- Carries reagent from a sliding extension tube up to a bottle-top pump.
- Depths are below the bottle's rim. The bottles are 170 to 221 mm deep inside, and the extension's foot must reach both floors.
- Top: a barb on the inlet valve, with a 5.5 mm crest and a 5.09 mm shank, ends at a shoulder 5 mm deep.
- Foot: a bush with a 5.25 mm shank, 7 mm long, is pressed in. Its head adds 4 mm below and seals in the extension.
- Extension: 6.4 mm bore, 125 mm long. It slides over this part by hand with about 6 N, and at least 10 mm must stay overlapped.
- Water, ethanol, 20% hydrochloric acid, and steam at 121 °C.
- 20,000 pieces a year.

The length follows from the reach. At 121 mm, with 5 mm above and the bush's 4 mm head below, the lowest point is 130 mm deep. The extension is as long as tube and head together, so pushed right up it ends level with the bush. Drawn down to a 10 mm overlap, it reaches 130 + 125 - 10 = 245 mm. That covers 170 to 221 mm with room at both ends.

An outside of 6 mm leaves 0.2 mm a side in the extension below the barb, so there only the bush rubs.

The 5 mm bore stretches by 10% over the barb's crest and then closes on the shank. On the bush it is 0.25 mm tight. The wall is 0.5 mm, thin enough to stretch over the barb.

FEP resists the acid and the steam, and extrudes as plain tube. Both ends are cut square, and nothing else is formed.

The part in build123d (millimetres):

```python
"""Filling tube, built upward from its foot at z = 0, which lies 126 mm below the bottle's rim."""

from build123d import *

FILL_D = 6
FILL_BORE = 5
FILL_L = 121


def upright(reach=0):
    """Sketch plane (radius, height) about an upright axis."""
    return Plane.XZ.offset(reach)


def sketch(plane, *corners):
    """A face through corners (u, v), or (u, v, radius) where they are rounded."""
    with BuildSketch(plane) as face:
        Polygon(*[c[:2] for c in corners], align=None)
        for u, v, radius in (c for c in corners if len(c) == 3):
            fillet(face.vertices().sort_by_distance((u, v, 0))[0], radius)
    return face.sketch


def spin(*corners, on=upright(), mode=Mode.ADD):
    """Revolves a half section."""
    return revolve(sketch(on, *corners), Axis(on.origin, on.y_dir), mode=mode)


def rod(d, start, end, on=upright(), end_d=None, mode=Mode.ADD):
    """A round boss or hole, drafted if it has an end diameter."""
    return spin((0, start), (d / 2, start), ((end_d or d) / 2, end), (0, end), on=on, mode=mode)


d = FILL_D
bore = FILL_BORE
length = FILL_L
mitre = 0

with BuildPart() as p:
    rod(d, 0, length)
    Hole(bore / 2)
    if mitre:
        split(bisect_by=Plane(Location((0, -d / 2, 0), (mitre, 0, 0))))

result = p.part
```
